Two hoses meet in a cast aluminium collector at the back of a firefighting robot. This part lets the casting be bolted to the robot's feed pipe and taken off again.

Datum: the pipe's axis; y is sideways, z up.

- Plate on the pipe: M8 threads at y ±56, z −56 and y ±56, z 64.
- Gasket between the two: 90 mm bore, pressed flat all round.
- Casting: round foot, 132 mm across with an 80 mm bore, permanently joined to the rear face.
- Other screw heads limit the width to y ±80; the hull lies at z −73.
- 10 bar of water and 3.5 kN of hose pull, together.
- Wet, with foam agent.
- 200 a year.

Water on the 90 mm gasket bore pushes with 6.4 kN. With the hose pull that makes 9.9 kN, or 2.5 kN on each of four screws. The screws must also keep the gasket pressed. Cut to the plate's outline, it covers 14,100 mm², and to hold 10 bar it should press with at least the water's own 1 MPa. That adds 14.1 kN, so each screw must pull with 6 kN.

A flat plate is enough, so I cut it by laser from 15 mm 6061-T6, which can be welded to the cast aluminium foot. The upper screws lie farthest outside that foot, by 19 mm. Taking a strip 40 mm wide at each corner, those 6 kN would bend a 10 mm plate there with about 170 MPa, and the gasket under the corner relieves little of that. Beside the weld 6061-T6 softens to a yield of about 110 MPa, so 10 mm is too thin; 15 mm brings the stress down to 76 MPa. The screws are M8 × 25: with the gasket pressed to 1.6 mm, they reach 8.4 mm into the threads of the pipe's plate.

The outline is 140 × 148 mm, centred 4 mm above the pipe's axis because the upper screws sit higher. This leaves 14 mm from each hole's centre to both edges, and 3 mm to the hull below. The holes are 9 mm for M8. The 80 mm bore continues the casting's own, without a step. No hole needs a thread or a close fit, so cutting finishes the shape.

The model, in CadQuery:

```python
"""Collector flange. x is sideways (the brief's y), y is up (its z); the rear face lies at z = 0."""

import cadquery as cq

COLLECTOR_FLANGE_T = 15
INLET_BOLTS = [(y, z) for y in (-56, 56) for z in (-56, 64)]
COLLECTOR_BORE = 80

result = (
    cq.Workplane("XY")
    .center(0, 4)
    .rect(140, 148)
    .extrude(COLLECTOR_FLANGE_T)
    .edges("|Z")
    .fillet(4)
    .cut(cq.Workplane("XY").circle(COLLECTOR_BORE / 2).extrude(COLLECTOR_FLANGE_T))
    .cut(cq.Workplane("XY").pushPoints(INLET_BOLTS).circle(4.5).extrude(COLLECTOR_FLANGE_T))
)
```
